Square tube, 40 mm wide, rolls over this free-turning roller in a tube bender and loads it with 7.5 kN. It turns on a fixed 20 mm axle through two dry bushes, 23 mm outside and 10 mm long, with 30 mm flanges 1.5 mm thick; their outer faces run between stops 90.5 mm apart. Two guide rings, 45 mm in bore and 14 mm wide, are clamped anywhere along it and must open to at least 45 mm between them without coming off. The raised pressing roll leaves 65.5 mm above the axle's centre, and a straight tube has to go in there. The shop is dusty, and 4,000 are needed a year.

The height for a straight tube decides the diameter: 65.5 − 40 leaves 25.5 mm of radius. I take 44.85 mm in diameter, which gives the tube about 3 mm to spare and lets the 45 mm rings slide.

The roller is 84 mm long. A 30 mm shoulder at each end brings it to 87 mm, so with both flanges it measures 90 mm and floats by 0.5 mm. The bore is 23 mm for the pressed bushes, which see 3,750/(20 × 10) = 19 MPa each, and it has 1.5 mm chamfers at its ends.

Grooves 38 mm either side of the middle take 2.5 mm wire snap rings. They stop the guide rings at 2 × (38 − 1.25 − 14) = 45.5 mm apart.

I turn it from C45, harden the track under the tube by induction, and then grind the bore.

The model, in CadQuery:

```python
"""Square idler."""

import cadquery as cq

EDGE, CHAMFER = 0.5, 1  # broken edges
PLAY = 0.05  # off the diameter of the end shoulders, which run in no bore
BUSH_D = 23
BUSH_FLANGE_T = 1.5
ROLLER_D, ROLLER_L, ROLLER_PLAY = 45, 84, 0.15
SNAP_WIRE = 2.5
SNAP_GROOVE_R = 1.5
SNAP_Y = 38
SLEEVE_D = 30
SLEEVE_L = 87


def runner():
    """The tube that turns on an axle, on a bush in each end."""
    return (
        cq.Workplane("XY")
        .cylinder(SLEEVE_L, (SLEEVE_D - PLAY) / 2)
        .edges("%CIRCLE")
        .chamfer(EDGE)
        .faces(">Z")
        .workplane()
        .hole(BUSH_D)
        .faces("|Z")
        .edges(cq.selectors.RadiusNthSelector(0))
        .chamfer(BUSH_FLANGE_T)
    )


idler = (
    cq.Workplane("XY")
    .cylinder(ROLLER_L, (ROLLER_D - ROLLER_PLAY) / 2)
    .edges("%CIRCLE")
    .chamfer(CHAMFER)
    .faces(">Z")
    .workplane()
    .hole(BUSH_D + 2 * BUSH_FLANGE_T)
    .union(runner())
)

snap_r = (ROLLER_D - SNAP_WIRE) / 2 + SNAP_GROOVE_R
grooves = (
    cq.Workplane("XZ")
    .pushPoints([(snap_r, -SNAP_Y), (snap_r, SNAP_Y)])
    .circle(SNAP_GROOVE_R)
    .revolve(360, (0, 0, 0), (0, 1, 0))
)

result = idler.cut(grooves)
```
